This is the main frame piece of a 250 g quadcopter; everything else is fixed to it. Datum: centre of its upper face, x to the left, y to the rear, in mm.

- Motors at (±60.5, ±48.5), each on four M2 screws on a 9 or 12 circle. A shaft end with a 4 wide clip hangs 1.6 below each motor's foot.
- M2 posts at (±12, -52), (±8.5, -29) and (±6, 42).
- M2 circuit-board patterns, 26.5 and 20 square, about the centre.
- Two upright camera plates at x ±10.25, y -42, with tabs 1.5 x 7.6.
- Three motor leads in a flat cover lie along the way to each motor.
- Thrust is 4.5 N up at each motor. A hard landing puts 50 N up on one.
- The whole craft has 0.6 g in hand, and price outweighs crash strength. Declare any shortfall.
- 3,000 a year.

I make body and arms in one piece, because joints would add mass. The plate is 4 mm phenolic laminate, chosen for price, and routed, since 3,000 a year of a flat shape needs no tooling.

The arms are 6 mm wide with 0.5 mm chamfers, which leaves a 5 mm flat for the lead covers. Their section modulus is 15.2 mm³ and the root is 54 mm from the motor. Thrust gives 16 MPa. At about 140 MPa the laminate breaks near 39 N, so the 50 N landing is missed. Arms 8 mm wide would pass, but add about 2 g.

Radial slots take both motor circles, and a 4.8 mm hole clears the shaft clip. A looped bumper runs out beyond each motor. Windows take mass out of the body between the holes. The slots for the camera plates have 0.2 mm of play and end in 1.1 mm reliefs, so that a round cutter leaves room for square tabs.

CAD program (FreeCAD, mm):

```python
"""Bottom plate. z points up from the centre of its lower face, so the brief's datum is at z = 4."""

import FreeCAD as App
import Part
from FreeCAD import Vector
import math

M2_CLEAR = 2.1
PLATE_T = 4
CHEEK_T = 1.5
EDGE_BREAK = 0.5
MOTOR_X, MOTOR_Y, ARM_ANGLE, ARM_W, WAIST_R = 60.5, 48.5, 42, 6, 12
MOUNT_CIRCLE, MOUNT_CIRCLE_WIDE, CLIP_HOLE = 9, 12, 4.8  # the slots take both standard motor patterns
BOARD_PITCH, VIDEO_PITCH = 26.5, 20  # standard 26.5 and 20 square board patterns
NOSE_POST, MID_POST, TAIL_POST = (12, -52), (8.5, -29), (6, 42)
POSTS = [(side * x, y) for x, y in (NOSE_POST, MID_POST, TAIL_POST) for side in (1, -1)]
CAMERA_W = 19  # micro camera standard
CHEEK_X, CHEEK_Y = (CAMERA_W + CHEEK_T) / 2, -42
TAB_L, TAB_PLAY, RELIEF_W, RELIEF_L = 7.6, 0.2, 1.1, 2.7
PLATE_NOSE = [(7.3, -51.7, 1.5), (11, -56, 1.8), (15.3, -54.2, 1.8), (15.5, -49.6, 1.8), (13.6, -47, 2), (11.7, -31, 60), (12.9, -19.5, 12), (14.6, -14.3, 2)]
PLATE_TAIL = [(14.6, 14.3, 2), (12.4, 19.7, 12), (9.7, 30, 40), (9.9, 42.6, 2), (8.2, 45.7, 1.5), (3.6, 45.7, 1.5), (1.9, 41.8, 1.2)]
ARM_ROOT = (-54.5, ARM_W / 2, 2)
PAD = [(-8.3, ARM_W / 2, 4), (-5.1, 6.3, 2), (-2.2, 6.3, 2), (0, 4.7, 1.6), (2.2, 6.3, 2), (5.1, 6.3, 3), (11.6, 3.1, 4)]
PAD_TIP = (14.2, 0, 1.5)
PAD_WINDOW = [(5, 0, 0.8), (7.3, -2.9, 0.8), (11.2, 0, 0.8), (7.3, 2.9, 0.8)]
WINDOW_R = 0.9
STACK_WINDOW = [(1.9, 1.9), (10.1, 1.9), (1.9, 12.9)]
TRUSS_X, TRUSS_DEPTH, TRUSS_YS = 7.2, 6.5, (-21, -36.5)
DIAMOND, DIAMOND_YS = 4.2, (-29, -45.5)
TAIL_WINDOW = [(5, 14.9), (9.8, 19.3), (6.2, 36.6), (3.3, 33.2)]


def square(pitch):
    return [(x * pitch / 2, y * pitch / 2) for x, y in QUADRANTS]


def polar(radius, angle):
    return radius * math.cos(math.radians(angle)), radius * math.sin(math.radians(angle))


def turned(point, angle):
    c, s = polar(1, angle)
    return (point[0] * c - point[1] * s, point[0] * s + point[1] * c, *point[2:])


def flipped(points, side, end=1):
    return [(side * p[0], end * p[1], *p[2:]) for p in points]


def both_sides(half):
    return half + flipped(half, -1)[::-1]


def on_arm(points, side=1, end=1):
    """Points given along and across an arm from its motor, in the frame's coordinates."""
    return flipped([(MOTOR_X + p[0], MOTOR_Y + p[1], *p[2:]) for p in (turned(q, ARM_ANGLE) for q in points)], side, end)


def rounded(corners, radius=0):
    """The face of a polygon whose corners (x, y) or (x, y, radius) are rounded."""
    points, arcs, edges = [Vector(c[0], c[1], 0) for c in corners], [], []
    for k, corner in enumerate(corners):
        r, p = corner[2] if len(corner) > 2 else radius, points[k]
        a, b = (points[k - 1] - p).normalize(), (points[(k + 1) % len(points)] - p).normalize()
        half = a.getAngle(b) / 2
        middle = p + (a + b).normalize() * (r / math.sin(half) - r)
        arcs.append((p + a * (r / math.tan(half)), middle, p + b * (r / math.tan(half))))
    for k, arc in enumerate(arcs):
        edges.append(Part.LineSegment(arcs[k - 1][2], arc[0]).toShape())
        edges.append(Part.Arc(*arc).toShape())
    return Part.Face(Part.Wire(edges))


def slot(spacing, width):
    """The face of a slot along x, with its end centres the spacing apart."""
    x, r = spacing / 2, width / 2
    return Part.Face(Part.Wire([
        Part.LineSegment(Vector(-x, -r, 0), Vector(x, -r, 0)).toShape(),
        Part.Arc(Vector(x, -r, 0), Vector(x + r, 0, 0), Vector(x, r, 0)).toShape(),
        Part.LineSegment(Vector(x, r, 0), Vector(-x, r, 0)).toShape(),
        Part.Arc(Vector(-x, r, 0), Vector(-x - r, 0, 0), Vector(-x, -r, 0)).toShape(),
    ]))


def disc(x, y, radius):
    return Part.Face(Part.Wire(Part.Circle(Vector(x, y, 0), Vector(0, 0, 1), radius).toShape()))


QUADRANTS = [(1, -1), (-1, -1), (-1, 1), (1, 1)]
MOUNT_ANGLES = (45, 135, 225, 315)


def tab_slots():
    """Mortises for the cheeks, with reliefs for the cutter at both ends."""
    width, length = CHEEK_T + TAB_PLAY, TAB_L - RELIEF_W
    reach = (TAB_L + TAB_PLAY - RELIEF_W) / 2
    slots = []
    for x in (CHEEK_X, -CHEEK_X):
        slots.append(Part.makePlane(width, length, Vector(x - width / 2, CHEEK_Y - length / 2, 0)))
        for end in (-1, 1):
            slots.append(slot(RELIEF_L - RELIEF_W, RELIEF_W).translated(Vector(x, CHEEK_Y + end * reach, 0)))
    return slots


def bottom_outline():
    arm = [ARM_ROOT, *PAD, PAD_TIP, *flipped(PAD, 1, -1)[::-1]]
    waist = MOTOR_X - (MOTOR_Y - ARM_W / 2 / polar(1, ARM_ANGLE)[0]) / math.tan(math.radians(ARM_ANGLE))
    return rounded(both_sides(PLATE_NOSE + on_arm(arm, 1, -1) + [(waist, 0, WAIST_R)] + on_arm(arm)[::-1] + PLATE_TAIL))


def bottom_windows():
    windows = [flipped(STACK_WINDOW, *q) for q in QUADRANTS] + [flipped(TAIL_WINDOW, side) for side in (1, -1)]
    windows += [flipped([(TRUSS_X, y - TRUSS_DEPTH), (TRUSS_X, y + TRUSS_DEPTH), (TRUSS_X - TRUSS_DEPTH, y)], side) for y in TRUSS_YS for side in (1, -1)]
    windows += [[(0, y - DIAMOND), (DIAMOND, y), (0, y + DIAMOND), (-DIAMOND, y)] for y in DIAMOND_YS]
    return [rounded(w, WINDOW_R) for w in windows]


def pad_openings():
    """Screw slots, the hole for the shaft's clip and the bumper's loop, about the motor's axis."""
    pad = []
    for angle in MOUNT_ANGLES:
        x, y = polar((MOUNT_CIRCLE + MOUNT_CIRCLE_WIDE) / 4, angle)
        place = App.Placement(Vector(x, y, 0), App.Rotation(Vector(0, 0, 1), angle))
        pad.append(slot((MOUNT_CIRCLE_WIDE - MOUNT_CIRCLE) / 2, M2_CLEAR).transformed(place.toMatrix()))
    pad.append(disc(0, 0, CLIP_HOLE / 2))
    pad.append(rounded(PAD_WINDOW))
    return pad


def arm_place(side, end, z=0):
    angle = math.degrees(math.atan2(*flipped([polar(1, ARM_ANGLE)], side, end)[0][::-1]))
    return App.Placement(Vector(side * MOTOR_X, end * MOTOR_Y, z), App.Rotation(Vector(0, 0, 1), angle))


plate = bottom_outline().extrude(Vector(0, 0, PLATE_T))
plate = plate.makeChamfer(EDGE_BREAK, [e for e in plate.Edges if e.BoundBox.ZLength < PLATE_T / 2])

openings = bottom_windows() + tab_slots()
for q in QUADRANTS:
    openings += [opening.transformed(arm_place(*q).toMatrix()) for opening in pad_openings()]
openings += [disc(x, y, M2_CLEAR / 2) for x, y in POSTS + square(BOARD_PITCH) + square(VIDEO_PITCH)]
plate = plate.cut([opening.extrude(Vector(0, 0, PLATE_T)) for opening in openings])

result = plate
Part.show(result)
```
